- Keeps a survey drone's fin from sliding off its rods. The fin goes on with a push and comes off with a fingernail, with no tools. Two hold each fin.
- Datum: the joint between fixed stub and fin, at floor level; mm outward toward the fin.
- Stub side: a flat-floored pocket, 18.1 long and 20.2 wide, open toward the fin.
- Fin side: a groove 14.6 wide and 25 long, floor level with the pocket's, but 1.5 deeper over the first 3. From 16.8 outward it drops 1.6 deeper.
- Above both, the room is open to the air, but it lies in the airflow.
- Load: under 5 N of pull on a fin; the rods take all bending.
- Many openings, in sun and dust.
- 240 a year.

The fin needs a catch that bends a little, many times, so I choose a plain springy tongue in PA12. Sintering suits 240 small pieces a year and needs no tool.

The base is 18 × 20 × 3.2 mm and is bonded into the stub's pocket. From it a tongue 14 mm wide and 2.2 mm thick reaches 22 mm over the fin. Its hook is 1.3 mm deep and has a square face at 17 mm, so it drops into the fin's recess with 0.2 mm of play and does not slip out under pull. The end is sloped, so the fin lifts it when pushed on.

Lifting the hook clear bends the tongue by 1.3 mm over 17 mm. The strain is 3 × 2.2 × 1.3/(2 × 17²) = 1.5%, which nylon takes repeatedly. At a stiffness of about 1,700 MPa the force is some 17 N at the hook, and less at the end. A small raised lip at the end gives the fingernail its hold.

The part in build123d (millimetres):

```python
"""Tail clip. Bonded to the stub; its tongue rides over the fin's root and hooks into it."""

from build123d import *

CLIP_BASE = (18, 20, 3.2)
CLIP_TONGUE = (22, 14, 2.2)
CLIP_HOOK = 1.3
HERE = Location()


def about(half, middle=0):
    return middle - half, middle + half


def block(x, y, z, mode=Mode.ADD, at=HERE):
    """A box between limits."""
    with Locations(at * Pos(min(x), min(y), min(z))):
        Box(*(max(v) - min(v) for v in (x, y, z)), align=Align.MIN, mode=mode)


def prism(plane, corners, span, mode=Mode.ADD):
    """A polygon extruded between two distances from its plane."""
    with BuildSketch(plane.offset(min(span))) as outline:
        Polygon(*corners, align=None)
    extrude(outline.sketch, max(span) - min(span), plane.z_dir, mode=mode)


length, width, thickness = CLIP_TONGUE
tongue = [(-1, 0), (length - 5, 0), (length - 5, -CLIP_HOOK), (length - 3.5, -CLIP_HOOK), (length, 1), (length, thickness + 1), (length - 1.5, thickness + 1), (length - 3, thickness), (-1, thickness)]
with BuildPart() as clip:
    block((-CLIP_BASE[0], 0), about(CLIP_BASE[1] / 2), (0, CLIP_BASE[2]))
    chamfer(clip.edges().group_by(Axis.Z)[-1], 0.6)
    prism(Plane.XZ, tongue, about(width / 2))

result = clip.part
```
